Inside a robot arm's joint, a partition between greased reducer and dry motor must centre the reducer on the motor and carry the rotor's front bearing and oil seal. From the housing's shoulder, with the motor side positive, the housing's bore is 107.6 mm in front and 85 behind, the reducer's back face lies at −5 with a recess 76 mm in diameter and 2.2 deep, a 40 × 52 × 7 ball bearing sits from +1 to +8, a 40 × 52 × 5 seal runs on the same shaft in front of it, and the motor's windings begin at +10. Eight M5 screws on a 96 mm circle pass through from the reducer into the housing and press with 8.5 kN each; 150 are required yearly.

Everything that matters here is concentric, so I turn it from 6061-T6 and then drill the eight 5.5 mm holes.

The plate is 5 mm thick, as the gap demands, and 106.6 mm across. It clears the housing by 0.5 mm all round, since centring is left to the spigots. At the back, an 84.96 mm spigot 3 mm high enters the motor's bore; at the front, a 75.96 mm ring 2 mm high enters the reducer's recess.

Seal and bearing share a 52 mm bore from opposite sides, with a 1 mm web between them as the bearing's shoulder. The web stops at 45.8 mm, clear of the bearing's inner ring. Round the bearing stands a 4 mm wall that ends at +8, 2 mm short of the windings.

The screws press 68 kN on about 3,060 mm² of shoulder, or 22 MPa, which the aluminium bears easily.

CAD program (CadQuery, mm):

```python
"""Large front flange. The housing's shoulder lies at z = -20, the motor on its +z side."""

import math
import cadquery as cq

SLIP = 0.02
GRIP = 0.01


class LARGE:
    """One size of joint. z runs along its axis from the side port's centre, the output at -z; the port looks along +x."""
    # coupling
    count = 8
    # reducer
    gear_r = 53.5
    bolt_r = 48
    bolt = (5, 55)  # thread, length
    gear_z = (-61, -48, -45, -37, -25)  # bearing front, cup base, cup floor, circular spline front, its back
    pilot = (38, 2)  # radius, height
    # motor
    shoulder_z = -20
    stator = (26.6, 42.5, -10, 20)  # bore radius, outer radius, front, back
    front_bearing = (40, 52, 7)  # bore, outside, width
    seal = (40, 52, 5)

    front_z = shoulder_z + 1


CLEAR = {2.5: 2.9, 3: 3.4, 4: 4.5, 5: 5.5, 6: 6.6, 8: 9, 10: 11, 12: 13.5}


def chamfered(points):
    """A lathe profile (r, z); a third number chamfers that corner."""
    out = []
    for before, p, after in zip(points[-1:] + points[:-1], points, points[1:] + points[:1]):
        if len(p) == 2:
            out.append(p)
            continue
        for q in (before, after):
            f = p[2] / math.dist(p[:2], q[:2])
            out.append((p[0] + (q[0] - p[0]) * f, p[1] + (q[1] - p[1]) * f))
    return out


def race_r(bearing):
    """Outside of a bearing's inner ring."""
    return (bearing[0] + 0.32 * (bearing[1] - bearing[0])) / 2


def front_flange_profile(s):
    front, (pilot, high), top = s.gear_z[4], s.pilot, s.front_z + s.front_bearing[2]
    land, seat, rim, spigot = race_r(s.front_bearing) + 1, s.front_bearing[1] / 2 + GRIP, s.gear_r - 0.2, s.stator[1] - SLIP
    return [(land, s.shoulder_z), (s.seal[1] / 2, s.shoulder_z), (s.seal[1] / 2, front, 0.5), (pilot - 4, front), (pilot - 4, front - high), (pilot - SLIP, front - high, 0.4),
            (pilot - SLIP, front), (rim, front, 0.3), (rim, s.shoulder_z, 0.3), (spigot, s.shoulder_z), (spigot, s.shoulder_z + 3, 0.5), (seat + 4, s.shoulder_z + 3),
            (seat + 4, top, 0.3), (seat, top, 0.5), (seat, s.front_z), (land, s.front_z)]


def make_front_flange(s):
    bolt_holes = (
        cq.Workplane("XY", origin=(0, 0, s.gear_z[4]))
        .polarArray(s.bolt_r, 180 / s.count, 360, s.count)
        .circle(CLEAR[s.bolt[0]] / 2)
        .extrude(10)
    )
    return (
        cq.Workplane("XZ")
        .polyline(chamfered(front_flange_profile(s)))
        .close()
        .revolve(360, (0, 0, 0), (0, 1, 0))
        .cut(bolt_holes)
    )


result = make_front_flange(LARGE)
```
